In a solenoid actuator, the front ball bushing must sit partly inside the hollow nose of the moving iron. This part holds it there. Depths are from the mounting face.

- Bushing: 6 x 12 x 19 mm, front end at 6 mm against a shoulder of the flange, kept in by a snap ring 1 mm thick that needs a 12.4 mm groove.
- Flange and steel pole: a 15.06 mm hole from 6 to 13.7 mm holds this part permanently.
- Return spring: 15.6 mm inside, works round this part.
- A spring seat on the moving iron comes forward to 27.9 mm.
- Side load on the bushing: 50 N.
- It must not lead magnetic flux into the nose.
- The seat must be true to the pole's bore within a few hundredths after joining.
- 1,200 a year.

Since this part stands inside the magnet, steel that carries flux is out. Stainless 304 is non-magnetic and can be copper brazed into the 15.06 mm hole.

It is turned from tube to 15 mm outside, which leaves the spring 0.3 mm all round. The wall is 1.5 mm, or 1.3 under the ring groove. With 50 N as far out as the bushing's end, 11.3 mm beyond the pole, bending is 565 / 196 = 3 MPa, so the wall can be this thin.

The groove starts 19 mm from the front, right behind the bushing, and is 1.1 mm wide. Another 1.1 mm of tube backs it up. That makes 21.2 mm in all, ending at 27.2 mm, 0.7 short of the spring seat.

The bore is left small until after brazing. Seat and groove are then cut from the rear, centred on the pole, so furnace distortion doesn't tilt the bushing.

The part in CadQuery (millimetres):

```python
"""Bushing tube, as finished after brazing. Its front end, 6 mm behind the mounting face, is at Z = 0; depths here start there and run towards -Z."""

import cadquery as cq

BREAK, LEAD_IN = 0.3, 0.5           # chamfers: on the other end edges, and on the bore's front edge, at the flange's shoulder
BUSHING_D = 12
BUSHING_L = 19
TUBE_D, TUBE_L = 15, 21.2           # non-magnetic; it carries the front bushing into the armature's nose
SNAP_GROOVE_D = 12.4
SNAP_GROOVE_W = 1.1

tube = (
    cq.Workplane("XY")
    .circle(TUBE_D / 2)
    .circle(BUSHING_D / 2)
    .extrude(-TUBE_L)
    .faces(">Z").edges(cq.selectors.RadiusNthSelector(0)).chamfer(LEAD_IN)
    .faces(">Z").edges(cq.selectors.RadiusNthSelector(-1)).chamfer(BREAK)
    .faces("<Z").edges().chamfer(BREAK)
)

snap_groove = (
    cq.Workplane("XY")
    .workplane(offset=-BUSHING_L)
    .circle(SNAP_GROOVE_D / 2)
    .extrude(-SNAP_GROOVE_W)
)

result = tube.cut(snap_groove)
```
